Waste resist, solvent and an estimated 4.5 L/s of air leave a PP spin bowl together and have to reach the separator below it, where the air turns back up to its outlet. Measured down from the bowl's underside, the part starts in a 32.2 mm socket, 10 mm deep, round the bowl's 25 mm drain hole, passes a drive plate whose edge is 18 mm from its axis, and enters the separator's lid at 135 mm through a 32.5 mm bore with a 31 x 3 mm O-ring at 145 mm; inside, the 30 mm air outlet is centred at 179 mm and the floor lies at 285 mm. The lid is pushed on from below and taken off for service, the joint at the bowl must never leak, and 30 are needed a year.

The bowl is PP, so a PP pipe can be welded into its socket and leaves no seal there to age. Standard 32 x 2.9 mm pipe fits the O-ring as it comes, and passes the drive plate by 2 mm. It is sold at 32.0 to 32.3 mm, though, and the socket is 32.2 mm wide: a pipe that measures over 32.1 mm has its upper 10 mm turned down to 32 mm. Otherwise it only needs facing to length and one chamfer on the lathe.

Its bore of 26.2 mm is wider than the 25 mm hole above, so liquid meets no ledge where resist could dry. The air moves at 4.5 L/s over 539 mm², or 8.3 m/s.

The pipe is 250 mm long: 10 mm in the socket and 240 mm below the bowl. Its end lies 46 mm below the lower edge of the air outlet, so the air has to turn and climb while the drops fall on. 45 mm remain above the separator's floor.

A 1.5 mm chamfer brings the lower end down to 29 mm. It enters the 31 mm O-ring before it starts to stretch it, and doesn't cut it.

The model, in build123d:

```python
"""Drain pipe. z = 0 is its lower end, 240 below the bowl's underside, and z points up. BOWL_Z and DRAIN_END are heights above the ground."""

from build123d import *

BOWL_Z = 815
DRAIN_D = 32
DRAIN_WALL = 2.9
DRAIN_SOCKET = 10
DRAIN_END = 575


def turn(*profile, mode=Mode.ADD):
    """Revolves a profile of (r, z) about z."""
    with BuildSketch(Plane.XZ) as section:
        Polygon(*profile, align=None)
    revolve(section.sketch, Axis.Z, mode=mode)


def tube(outside, inside, length):
    with BuildPart() as p:
        turn((inside / 2, 0), (outside / 2, 0), (outside / 2, length), (inside / 2, length))
    return p.part


with BuildPart() as p:
    add(tube(DRAIN_D, DRAIN_D - 2 * DRAIN_WALL, BOWL_Z + DRAIN_SOCKET - DRAIN_END))
    chamfer(p.edges().group_by(Axis.Z)[0].sort_by(SortBy.RADIUS)[-1], 1.5)  # lead-in for the O-ring

result = p.part
```
